Each mouth corner of an animatronic head is moved by a bent 2.0 mm steel shaft. We need the hub that connects this shaft to its drive lever; two per head, 40 a year.

Along the shaft, measured from the head's centre, the jaw's sleeve ends at 12.5 mm and a fixed lug begins at 18.7 mm. The hub works between them and also keeps the shaft from wandering sideways. The lever is 1 mm steel with a 4.0 mm hole, soldered on at the end next to the lug; its link pulls at 9 mm radius.

The shaft's angle to the lever must be adjustable in the finished head, and the shaft must come out for repair. The drive gives up to 40 N mm steadily; a jammed mouth can bring 120 N mm.

Adjustment and removal rule out soldering the hub to the shaft, so two set screws grip it. The body is turned from mild steel, 6 mm across with a 2.05 mm bore.

It is 5.8 mm long, 0.2 mm clear of its neighbours at both ends, so the shaft has little room to wander. The last millimetre is a spigot of 3.92 mm for the lever, with a gap for solder.

Two M2 threads, 120° apart, cross the wall 2.4 mm from the inner end, in the middle of the full diameter. The lever is soldered on opposite the middle between them; it points up in the head, so a key reaches both screws from below. The wall of almost 2 mm gives five turns and hides a 2 mm long screw almost completely.

The grip is the weak point. With one screw, about 250 N of force with friction of 0.2 on both sides of the shaft holds 100 N mm: enough for steady work, but 20 short of the 120 of a jam. The shaft could then slip and need setting again. That is why there are two: both screws and the wall opposite them press on the shaft with 250 N each, which holds 150 N mm. This is to be tested with thread locker on the screws.

The part in CadQuery (millimetres):

```python
"""Crank hub. z runs outward along the shaft from the hub's inner end, which lies 12.7 mm from the head's centre."""

import cadquery as cq

THIN = 1
M2 = 2
SLEEVE_D = 6
SLEEVE_BORE = 2.05
SPIGOT_D = 4
SPIGOT_SEAT = SPIGOT_D - 0.08
HUB_L = 5.8

HUB_SCREW_Z = (HUB_L - THIN) / 2
HUB_SCREW_ANGLES = (-60, 60)  # from x, which points away from the lever

hub = (
    cq.Workplane("XY")
    .circle(SLEEVE_D / 2)
    .extrude(HUB_L - THIN)
    .faces(">Z")
    .workplane()
    .circle(SPIGOT_SEAT / 2)
    .extrude(THIN)
    .faces(">Z")
    .workplane()
    .hole(SLEEVE_BORE)
)
for angle in HUB_SCREW_ANGLES:
    screw = (
        cq.Workplane("YZ", origin=(0, 0, HUB_SCREW_Z))
        .circle(M2 / 2)
        .extrude(SLEEVE_D / 2)
        .rotate((0, 0, 0), (0, 0, 1), angle)
    )
    hub = hub.cut(screw)  # set screw

result = hub
```
